Design the housing that carries a flat outer-rotor motor and closes the gearbox of a wearable hip drive. It must hold the rotor true to the gears and lead heat away: 17 W at rated torque.

Datum: motor axis and the gearbox's face, z outward.

- Gearbox: 73 mm bore, 1.6 deep; four M3 threads on an 82 circle, 45 degrees from x.
- Stator: bore 44, outside 64, from z = 6 to 16, windings to 18. Peak torque 2 N m.
- Rotor: 70 mm across, turning round the stator, up to z = 16.5.
- Shaft: two 8 x 16 x 5 bearings between a shoulder at z = 5 and a circlip at 16.
- Encoder board: lies on the outside over the shaft's end, with two M2 screws at 11.5 each side of the axis.
- Three phase leads leave outward, 110 degrees from the x axis; the M2 screws lie on y.
- A rib of the drive's cover is at z = 20.3.

Yearly number: 240.

Concentricity rules this part: gearbox spigot and both bearing seats must share one axis. It is turned from 6061 with those three in one chucking. The alloy also spreads the heat, and it is anodised.

The rotor turns outside the stator, so the stator sits on a thin hub in the middle. The hub is 44 mm across with a 46 mm shoulder at z = 16, and the stator is bonded on. Peak torque shears the bond with only 0.07 MPa.

Inside the hub, a 21 mm boss holds the bearings. A 1 mm land between their seats locates both outer rings.

The outer wall is 1.5 mm thick with a 71 mm bore, which leaves the rotor 0.5 mm all round. The floor starts at 18.5, 0.5 past the windings, and ends at 20, just under the cover's rib. It is too thin for threads, so a 28 mm foot thickens it to 5.5 mm under the encoder screws. A slot lets the phase leads out, and four lugs take the M3 screws.

The part in build123d (millimetres):

```python
"""Motor cup. The gearbox's face, z = 0 in the brief, is at z = 32 here."""

import math
from build123d import *

LEAD_IN = 0.3
CLEAR = {2: 2.2, 2.5: 2.9, 3: 3.4, 4: 4.5}  # clearance holes
PITCH = {2: 0.4, 2.5: 0.45, 3: 0.5, 4: 0.7}
FIT = 0.04
RIM_D = 76
JOINT_Z = 32
SPIGOT_D, SPIGOT_Z = 73, 30.5
LUG_R = 41
LUG_W = 7
LUG_FILLET = 3.3
STATOR_BORE = 44
STATOR_Z = (38, 48)
ROTOR_BEARING_D, ROTOR_BEARING_W, ROTOR_BEARING_Z = 16, 5, (37, 43)
ROTOR_SEAT_D = ROTOR_BEARING_D - 0.01  # M7, for bearings with C3 clearance
CUP_D, CUP_BORE, CUP_FLANGE_Z, CUP_FLOOR_Z, CUP_TOP = 74, 71, 35, 50.5, 52
CUP_EDGE, CUP_FILLET = 2.5, 2
HUB_BORE, HUB_SHOULDER_D, HUB_BOSS_D, HUB_FOOT_D, HUB_FOOT_Z, HUB_LAND_D = 41, 46, 21, 28, 46.5, 14
LEAD_ANGLE, LEAD_NOTCH_W, LEAD_NOTCH_L, LEAD_NOTCH_R, LEAD_NOTCH_Z = 110, 8, 12, 36, 48
FINGER_HOLES = ((0, -11.5), (0, 11.5))
FINGER_THREAD = 3.8
FINGER_CORE = 4.5


def polar(r, angle):
    return r * math.cos(math.radians(angle)), r * math.sin(math.radians(angle))


def ring_of(r, count, first=0):
    return [polar(r, first + i * 360 / count) for i in range(count)]


def broken(corners):
    """A turned contour (r, z) with the corners (r, z, chamfer) broken."""
    points = []
    for i, (r, z, *edge) in enumerate(corners):
        for other in (corners[i - 1], corners[(i + 1) % len(corners)]) if edge else ():
            share = edge[0] / math.dist((r, z), other[:2])
            points.append((r + (other[0] - r) * share, z + (other[1] - z) * share))
        if not edge:
            points.append((r, z))
    return points


def outline(corners, plane=Plane.XY):
    """A sketch through corners (x, y) or (x, y, radius)."""
    clockwise = sum(a[0] * b[1] - a[1] * b[0] for a, b in zip(corners, [*corners[1:], corners[0]])) < 0
    with BuildSketch() as sketch:
        Polygon(*[c[:2] for c in (corners[::-1] if clockwise else corners)], align=None)
        for x, y, radius in (c for c in corners if len(c) == 3):
            fillet(sketch.vertices().sort_by_distance((x, y, 0))[0], radius)
    return plane * sketch.sketch


def contour(corners):
    return outline(broken(corners), Plane.XZ)


def lugged(d, first, z=0, width=LUG_W):
    """A disc with four screw lugs."""
    with BuildSketch() as sketch:
        Circle(d / 2)
        for angle in (0, 90):
            SlotCenterToCenter(2 * LUG_R, width, rotation=angle)
        fillet([v for v in sketch.vertices() if abs(math.hypot(v.X, v.Y) - d / 2) < 0.01], LUG_FILLET)
    return Pos(0, 0, z) * Rot(0, 0, first) * sketch.sketch


def posts(points, d, z0, z1, mode=Mode.ADD):
    with Locations(*[(x, y, (z0 + z1) / 2) for x, y in points]):
        Cylinder(d / 2, abs(z1 - z0), mode=mode)


def holes(points, d, z0, z1):
    posts(points, d, z0, z1, Mode.SUBTRACT)


def seats(points, z, up=1):
    """Places on a face at z that looks up (1) or down (-1)."""
    return [Pos(x, y, z) * Rot(0 if up > 0 else 180, 0, 0) for x, y in points]


def tapped(places, d, thread, drilled):
    """Blind threads with their core holes."""
    with Locations(*places):
        for size, depth in ((d, thread), (d - PITCH[d], drilled)):
            Cylinder(size / 2, depth, align=(Align.CENTER, Align.CENTER, Align.MAX), mode=Mode.SUBTRACT)


CUP_LUGS = ring_of(LUG_R, 4, 45)


def lead_notch():
    """The phase leads leave the cup here."""
    with BuildSketch(Plane.XY.offset(LEAD_NOTCH_Z)) as notch, Locations(polar(LEAD_NOTCH_R, LEAD_ANGLE)):
        SlotCenterToCenter(LEAD_NOTCH_L, LEAD_NOTCH_W, rotation=LEAD_ANGLE)
    return notch.sketch


low, high = ROTOR_BEARING_Z
with BuildPart() as cup:
    revolve(contour([(0, SPIGOT_Z), ((SPIGOT_D - FIT) / 2, SPIGOT_Z, LEAD_IN), ((SPIGOT_D - FIT) / 2, JOINT_Z), (CUP_D / 2, JOINT_Z), (CUP_D / 2, CUP_TOP, CUP_EDGE), (0, CUP_TOP)]))
    extrude(lugged(RIM_D, 45, JOINT_Z), CUP_FLANGE_Z - JOINT_Z)
    seat = (STATOR_BORE - FIT) / 2
    revolve(outline([(0, SPIGOT_Z), (CUP_BORE / 2, SPIGOT_Z), (CUP_BORE / 2, CUP_FLOOR_Z, CUP_FILLET), (HUB_SHOULDER_D / 2, CUP_FLOOR_Z, CUP_FILLET),
                     (HUB_SHOULDER_D / 2, STATOR_Z[1]), (seat, STATOR_Z[1]), (seat, STATOR_Z[0] + LEAD_IN), (seat - LEAD_IN, STATOR_Z[0]), (HUB_BORE / 2, STATOR_Z[0]),
                     (HUB_BORE / 2, CUP_FLOOR_Z), (HUB_FOOT_D / 2, CUP_FLOOR_Z), (HUB_FOOT_D / 2, HUB_FOOT_Z), (HUB_BOSS_D / 2, HUB_FOOT_Z),
                     (HUB_BOSS_D / 2, low), (0, low)], Plane.XZ), mode=Mode.SUBTRACT)  # room for the rotor, round the stator's hub
    bore = ROTOR_SEAT_D / 2
    revolve(contour([(0, low), (bore + LEAD_IN, low), (bore, low + LEAD_IN), (bore, low + ROTOR_BEARING_W), (HUB_LAND_D / 2, low + ROTOR_BEARING_W),
                     (HUB_LAND_D / 2, high), (bore, high), (bore, CUP_TOP - LEAD_IN), (bore + LEAD_IN, CUP_TOP), (0, CUP_TOP)]), mode=Mode.SUBTRACT)
    holes(CUP_LUGS, CLEAR[3], JOINT_Z, CUP_FLANGE_Z)
    tapped(seats(FINGER_HOLES, CUP_TOP), 2, FINGER_THREAD, FINGER_CORE)
    extrude(lead_notch(), CUP_TOP - LEAD_NOTCH_Z, mode=Mode.SUBTRACT)

result = cup.part
```
